We need the piece that ties the two gear cases of a beetle robot together at the front and carries its jaws. Measure from the centre of its rear face, y sideways and z up.
- The gear cases have flat front faces from y 11 to 45 on either side, z ±9.5. Each has two M2 threads, 3.5 mm deep, at y ±34.5, z ±4.5.
- Each jaw has a flat tab, 2 mm thick, lying against the rear face between the cases, from y 1 to 10.6. Its M2 screws come from behind at y ±4.5, z ±4. The jaw passes forward over the top at z 9.8.
- A knock of 10 N down on a jaw acts 55 mm ahead.

Indoor use; the front is in full view. Build rate is 30 a year.

The part is flat and every hole runs straight through, so it is laser-cut from 2 mm 5052 sheet, then countersunk and tapped.

It measures 74 x 15 mm: wide enough to reach the outer screws and low enough for the jaws to pass over. Four countersunk M2 screws sit flush in the visible face. The jaws' screws thread straight into the plate. The knock makes 10 x 55 = 550 N mm, which pulls the lower screw with about 44 N; five turns of M2 in 2 mm hold that without nuts.

Four slots, 20 x 3.4 mm, take out nearly a quarter of the area. The same knock twists the plate, a little over half of it toward the nearer side, and loads the outer strips beside a slot with about 310 / 12.3 = 25 N. They are 2.7 mm wide and 20 mm long and see up to about 140 MPa, against a yield near 190.

The part in build123d (millimetres):

```python
"""Front plate, drawn lying on its rear face, z = 0: x is the brief's y, y is its z, and z points forward."""

from build123d import *

PLAY = 0.05  # how far a countersunk head lies below the face
PLATE_L, PLATE_H, PLATE_T = 74, 15, 2
PLATE_SCREW_Y = 34.5
PLATE_SCREW_Z = 4.5
SLOT_IN, SLOT_OUT, SLOT_W, SLOT_Z = 7.5, 27.5, 3.4, 3.1
TAB_SCREW_Y = 4.5
TAB_SCREW_Z = 4


def screw_seat(thread):
    """The clearance hole and the countersink of an ISO 10642 screw."""
    return thread + 0.2, 2.24 * thread + 2 * PLAY


def countersunk(thread):
    hole, seat = screw_seat(thread)
    CounterSinkHole(hole / 2, seat / 2, counter_sink_angle=90)


def plate_outline():
    with BuildSketch(mode=Mode.PRIVATE) as outline:
        RectangleRounded(PLATE_L, PLATE_H, 1)
        with GridLocations(SLOT_IN + SLOT_OUT, 2 * SLOT_Z, 2, 2):
            SlotOverall(SLOT_OUT - SLOT_IN, SLOT_W, mode=Mode.SUBTRACT)
    return outline.sketch


with BuildPart() as plate:
    extrude(plate_outline(), PLATE_T)
    with Locations((0, 0, PLATE_T)), GridLocations(2 * PLATE_SCREW_Y, 2 * PLATE_SCREW_Z, 2, 2):
        countersunk(2)
    with GridLocations(2 * TAB_SCREW_Y, 2 * TAB_SCREW_Z, 2, 2):
        Hole(1)

result = plate.part
```
